An air blow gun needs a place to hang on the push handle of a parts washer, where the right hand finds it.

- Place: the handle's right leg, an 18 mm steel tube that rises forwards at 45 degrees. The gun hangs on the outer side of this leg.
- Gun: hangs by a 10 mm eye through a plate 6 mm thick. Its body is 17 mm wide, centred on that plate, and hangs down beside the leg.
- The gun should hang at least 5 mm clear of the tube.
- It lifts off with one hand, and stays on while the machine is rolled.
- Weight: 0.15 kg plus a light hose. Someone will tug the hose downwards with 30 N.
- Wet hands, splashes of cleaner.
- 3,000 a year.

One piece of 5 mm round steel S235 is enough. It passes the 10 mm eye with room to go round a bend, and is made on a wire bender with two bends of the same 12 mm radius.

The rod leaves the tube square to its slope and runs to 26 mm from the tube's axis, which leaves a short straight end to weld. It then turns 37 mm outwards and finally 22 mm straight up. The upturned end keeps the gun on when the machine rolls, and a lift of that height frees it.

Against the upturn the gun hangs 25 mm outside the leg's axis. The gap to the tube is 25 − 9 − 8.5 = 7.5 mm. The rod is level there, so a jolt can slide the gun inwards until it touches the tube.

A 30 N tug acts about 28 mm from the weld: 30 x 28 / 12.3 = 68 MPa, well below yield. The hook is tumbled to take off sharp edges, welded to the bare handle, then chromed together with it. Welding over chrome would give off harmful fumes and leave the joint to rust.

The model, in build123d:

```python
"""Gun hook."""

from build123d import *

HANDLE_D = 18
HOOK_D = 5
HOOK_R = 12
HOOK_UP = 26
HOOK_OUT = 37
HOOK_TIP = 22


def path_through(points, radius):
    with BuildLine() as path:
        FilletPolyline(*points, radius=radius)
    return path.wire()


HOOK_WAY = Vector(0, 1, 1).normalized()  # square to the handle's slope


def hook_path():
    heel = HOOK_WAY * HOOK_UP
    return path_through([HOOK_WAY * HANDLE_D / 2, heel, heel + (HOOK_OUT, 0, 0), heel + (HOOK_OUT, 0, HOOK_TIP)], HOOK_R)


path = hook_path()
d = HOOK_D
wall = 0

with BuildPart() as part:
    with BuildSketch(Plane(path @ 0, z_dir=path % 0)):
        Circle(d / 2)
        if wall:
            Circle(d / 2 - wall, mode=Mode.SUBTRACT)
    sweep(path=path)

result = part.part
```
